In a microplate nest, a small lever has to press the plate's free corner diagonally against the fences opposite. Datum: its pivot, a 4.94 mm bush; x to the rear, y to the left, z from the nest floor.

- The plate's corner has a radius of 3.18 mm, centred at x -10.8, y -5.9. Plates are dropped in from above.
- The floor is 5 mm thick, with a slot for whatever reaches through. The bush leaves 5.4 mm below it. Nothing may hang lower than z -12.
- A spring of 2.7 mm diameter pushes towards -y at x 9, z -7.7, with 3 to 4 N.
- At the loading position, a fixed 4 mm pin along x, with its axis at y -5.5, z -7.7 and its end at x 7.5, must hold the lever 10° open.

It slides on steel and is wiped with ethanol. Make 300 a year.

The lever lies under the floor and only a post comes up, so the nest stays open for loading. Acetal slides on the steel bush without grease and stands ethanol. At 300 a year it is milled, which saves a mould.

The lever is 5 mm thick, so it has 0.4 mm of play on the bush. One arm carries the post, 12.1 mm from the pivot. The other reaches back to the spring, which sits in a 3.1 mm pocket. The release pin bears on the opposite side of that arm; 9 mm x sin 10° = 1.6 mm of pin travel closes the lever.

With the lever shut, the spring gives about 3 N x 9 / 12.1 = 2.2 N at the plate.

The post is 6 mm square and turned so that a flat face meets the rounded corner. It stands 8 mm above the floor, and its top 2.5 mm is bevelled to guide a plate in.

CAD program (CadQuery, mm):

```python
"""Pusher, drawn held open. The origin is the middle of the nest floor; the pivot stands at x 50, y -54.5."""

import cadquery as cq

nest = (86.2, 128.4)
plate = (85.48, 127.76)
plate_r = 3.18
tray_t = 1
frame_t = 4
under = -tray_t - frame_t
pusher_at, post, post_h, post_bevel, pusher_t, lever_w = (50, -54.5, 0), 6, 8, 2.5, 5, 7
pusher_shut = -10  # degrees from held open: on a nominal plate
pusher_spring_at = (59, -53, -7.7)


def turn(angle):
    return cq.Location((0, 0, 0), (0, 0, 1), angle)


PLATE = cq.Location(((plate[0] - nest[0]) / 2, (nest[1] - plate[1]) / 2, 0))  # pushed into the far front corner
CORNER = (
    PLATE
    * cq.Location((plate[0] / 2 - plate_r, plate_r - plate[1] / 2, 0))
    * turn(-45)
    * cq.Location((plate_r + post / 2, 0, 0))
)
PIVOT = cq.Location(pusher_at)
POST = PIVOT * turn(-pusher_shut) * PIVOT.inverse * CORNER

# The lever's outline, with its inner corners rounded
lever = cq.Workplane("XY", origin=pusher_at).circle(4.5).extrude(-pusher_t)
pivot = cq.Vector(*pusher_at)
for end in (cq.Vector(*POST.toTuple()[0]), cq.Vector(pusher_spring_at[0], pusher_at[1], 0)):
    arm = end - pivot
    lever = lever.union(
        cq.Workplane(cq.Plane(origin=(pivot + end) * 0.5, xDir=arm, normal=(0, 0, 1)))
        .slot2D(arm.Length + lever_w, lever_w)
        .extrude(-pusher_t)
    )
lever = lever.union(
    cq.Workplane(cq.Plane(POST))
    .rect(post + 2, post + 2)
    .extrude(-pusher_t)
    .edges("|Z")
    .fillet(1)
)
lever = (
    lever.faces(">Z")
    .wires()
    .toPending()
    .offset2D(3.5)
    .offset2D(-3.5)
    .extrude(-pusher_t, combine=False)
    .translate((0, 0, under - 0.2))
)

# The post and its bevelled tip
shaft = (
    cq.Workplane(cq.Plane(POST))
    .workplane(offset=under - 0.2)
    .rect(post, post)
    .extrude(post_h - post_bevel - (under - 0.2))
)
tip = (
    cq.Workplane(cq.Plane(POST))
    .workplane(offset=post_h - post_bevel)
    .rect(post, post)
    .extrude(post_bevel, taper=30)
)

# Holes for the pivot and the spring
pivot_hole = cq.Workplane("XY", origin=pusher_at).circle(5 / 2).extrude(-12)
spring_hole = cq.Workplane("XZ", origin=pusher_spring_at).circle(3.1 / 2).extrude(-3)

result = lever.union(shaft).union(tip).cut(pivot_hole).cut(spring_hole)
```
